Six-pole terminal block above a hot transformer coil; 6,000 a year.

Datum: the top of a steel flange, midway between two M4 tapped holes 89 mm apart. The flange is flat for 5.5 mm either side of their line. An earth screw's washer begins 68 mm from the datum along that line.

The block holds six brass links, 26 × 9 × 1.5 mm. Each has M4 threads 9 mm either side of its middle, in collars 5.5 mm across and 1.3 mm deep below, and a 3 mm hole between them. Screws have 8.5 mm square clamps. Their tips reach 6 mm below the link's top and their heads 5.4 mm above it. They are tightened to 1.2 N m on lugs up to 9 mm wide.

A marker strip, 7 × 71 mm, is printed at 12 mm pitch. Live metal stays 5 mm from the flange. Leave places for a cover's pivots to drop in.

Phenolic keeps its shape under screw pressure in this heat. It is moulded round the links, so nothing works loose.

The links' tops sit 11.5 mm up, which keeps the screw tips 5.5 mm above the flange. A spine, 8 mm wide at that height, covers each link's middle and fills its hole, and so takes the tightening torque. Pins under the collars hold the links in the mould and keep phenolic out of the threads; they leave 5 mm wells.

Barriers at 12 mm pitch, 2.6 mm thick at the foot, leave at least 9.4 mm for a lug. At 19.5 mm high they stand 2.6 mm over the screw heads. A 7.4 mm channel along the spine takes the marker strip.

The block is 30 × 97 mm, with end towers 24 mm high, notched for the cover's pivots. Fixing screws sit on seats 13 mm up, in slots open to the ends. Slides in the mould form these slots and the pockets that thin the towers. Walls have 1° of draft.

The part in build123d (millimetres):

```python
"""Terminal block."""

from math import radians, tan
from build123d import *

FIX_Y = 44.5
POLES, PITCH, ROW = 6, 12, 9
BLOCK_W, BLOCK_L, FLOOR, DRAFT, EDGE_R = 30, 97, 10.5, 1, 1.5
NICK_L, NICK_W, NICK_DEPTH = 1.5, 1.6, 1.5
BARRIER_T, BARRIER_H, NOSE_H, NOSE_STEP = 2.6, 19.5, 18, 0.7
SPINE_W, SPINE_H = 8.4, 16.5
TOWER_L, TOWER_H, VALLEY_TOP, VALLEY_FOOT = 13.8, 24, 15.4, 11.2
SEAT_L, SEAT_H, FIX_SLOT = 10.5, 13, 4.4
HEX_R, HEX_Z = 4, 5.5
POCKET_DEPTH, HEX_DEPTH = 10, 6
LOW_POCKET = [(7, 2.5), (12.5, 2.5), (12.5, 10), (7, 10)]
SLOPED_POCKET = [(7, 13), (12.5, 13), (12.5, 21.5), (9.5, 21.5)]
STEPPED_POCKET = [(-12.5, 13), (-7.5, 13), (-7.5, 17), (-9, 17.5), (-10, 21.5), (-12.5, 21.5)]
NOTCH_X, NOTCH_L, NOTCH_Z = 10, 2.5, 20.5
WELL_D = 5
CORING_W, CORING_H = 9, 7.5  # blind, under the middle of each link
LINK_L, LINK_W, LINK_T, LINK_R, LINK_Z, LINK_COLLAR_H, KEY_D = 26, 9, 1.5, 2, 10, 1.3, 3  # moulded in
CORNER_R = 1
CHANNEL_W = 7.4
POLE_Y = [(POLES - 1) * PITCH / 2 - k * PITCH for k in range(POLES)]
M4 = 4
DOWN = (Align.CENTER, Align.CENTER, Align.MAX)


def end_cores():
    """The pockets, hexagonal recess and screw slot in the block's -y end."""
    with BuildPart() as part:
        with BuildSketch(Plane.XZ.offset(BLOCK_L / 2)):
            for corners in (LOW_POCKET, [(-x, z) for x, z in reversed(LOW_POCKET)], SLOPED_POCKET, STEPPED_POCKET):
                Polygon(*corners, align=None)
        extrude(amount=-POCKET_DEPTH, taper=DRAFT)
        with BuildSketch(Plane.XZ.offset(BLOCK_L / 2)), Locations((0, HEX_Z)):
            RegularPolygon(HEX_R, 6)
        extrude(amount=-HEX_DEPTH, taper=DRAFT)
        with BuildSketch(), Locations((0, -FIX_Y)):
            Circle(FIX_SLOT / 2)
            mouth = BLOCK_L / 2 - FIX_Y
            Trapezoid(FIX_SLOT + 2 * mouth * tan(radians(DRAFT)), mouth, 90 - DRAFT, align=(Align.CENTER, Align.MAX))
        extrude(amount=SEAT_H)
    return part.part


def base_cores():
    """From below: the pins on which the links stand in the mould, and the pockets between them."""
    with BuildPart() as part:
        with BuildSketch(Plane.XY.offset(LINK_Z - LINK_COLLAR_H)), GridLocations(2 * ROW, PITCH, 2, POLES):
            Circle(WELL_D / 2)
        extrude(amount=LINK_COLLAR_H - LINK_Z, taper=-DRAFT)
        with BuildSketch(), GridLocations(0, PITCH, 1, POLES):
            RectangleRounded(CORING_W, CORING_W, CORNER_R)
        extrude(amount=CORING_H, taper=DRAFT)
    return part.part


def make_link(hole=M4):
    """Contact strip with two tapped collars; the block's spine is moulded over its middle and through the hole there."""
    with BuildPart() as part:
        with BuildSketch():
            RectangleRounded(LINK_L, LINK_W, LINK_R)
            Circle(KEY_D / 2, mode=Mode.SUBTRACT)
        extrude(amount=LINK_T)
        with GridLocations(2 * ROW, 0, 2, 1):
            Cylinder((M4 + LINK_T) / 2, LINK_COLLAR_H, align=DOWN)
            if hole:
                Hole(hole / 2)
    return part.part


with BuildPart() as part:
    with BuildSketch():
        Rectangle(BLOCK_W, BLOCK_L)
    extrude(amount=FLOOR, taper=DRAFT)
    with BuildSketch(Plane.XY.offset(FLOOR)), GridLocations(BLOCK_W, PITCH, 2, POLES):
        Rectangle(2 * NICK_L, NICK_W)
    extrude(amount=-NICK_DEPTH, taper=DRAFT, mode=Mode.SUBTRACT)
    with BuildSketch():
        Rectangle(SPINE_W, POLES * PITCH)
    extrude(amount=SPINE_H, taper=DRAFT)
    with BuildSketch(), GridLocations(0, PITCH, 1, POLES - 1):
        Rectangle(BLOCK_W, BARRIER_T)
    extrude(amount=BARRIER_H, taper=DRAFT)
    with BuildSketch(), GridLocations(0, BLOCK_L - TOWER_L, 1, 2):
        Rectangle(BLOCK_W, TOWER_L)
    extrude(amount=TOWER_H, taper=DRAFT)
    fillet(part.edges().filter_by(Axis.Y).filter_by_position(Axis.Z, BARRIER_H - 1, TOWER_H + 1), EDGE_R)
    # Valleys between the towers
    with BuildSketch(Plane.XZ.offset(BLOCK_L / 2)):
        Polygon((-VALLEY_FOOT / 2, SPINE_H), (VALLEY_FOOT / 2, SPINE_H), (VALLEY_TOP / 2, TOWER_H), (-VALLEY_TOP / 2, TOWER_H), align=None)
    valley = extrude(amount=-TOWER_L, mode=Mode.SUBTRACT)
    mirror(valley, Plane.XZ, mode=Mode.SUBTRACT)
    # Channel for the marker strip: the barriers' noses stop beside it, not over it
    with BuildSketch(Plane.XZ):
        for width, height in ((CHANNEL_W, SPINE_H), (CHANNEL_W + 2 * NOSE_STEP, NOSE_H)):
            with Locations((0, height)):
                Trapezoid(width, BARRIER_H - SPINE_H, 90 + DRAFT, align=(Align.CENTER, Align.MIN))
    extrude(amount=POLE_Y[0], both=True, mode=Mode.SUBTRACT)
    # Seats of the fixing screws
    with BuildSketch(Plane.XY.offset(SPINE_H)), GridLocations(0, BLOCK_L, 1, 2):
        Rectangle(VALLEY_FOOT, 2 * SEAT_L)
    extrude(amount=SEAT_H - SPINE_H, taper=DRAFT, mode=Mode.SUBTRACT)
    # Notches for a cover's pivots, open at the top
    with BuildSketch(Plane.XY.offset(TOWER_H)):
        Rectangle(2 * NOTCH_X, BLOCK_L - 2 * (TOWER_L - NOTCH_L))
    extrude(amount=NOTCH_Z - TOWER_H, taper=DRAFT, mode=Mode.SUBTRACT)
    with Locations(*[(0, y, LINK_Z) for y in POLE_Y]):
        add(make_link(hole=0), mode=Mode.SUBTRACT)
    add(base_cores(), mode=Mode.SUBTRACT)
    cores = end_cores()
    add(cores, mode=Mode.SUBTRACT)
    mirror(cores, Plane.XZ, mode=Mode.SUBTRACT)

result = part.part
```
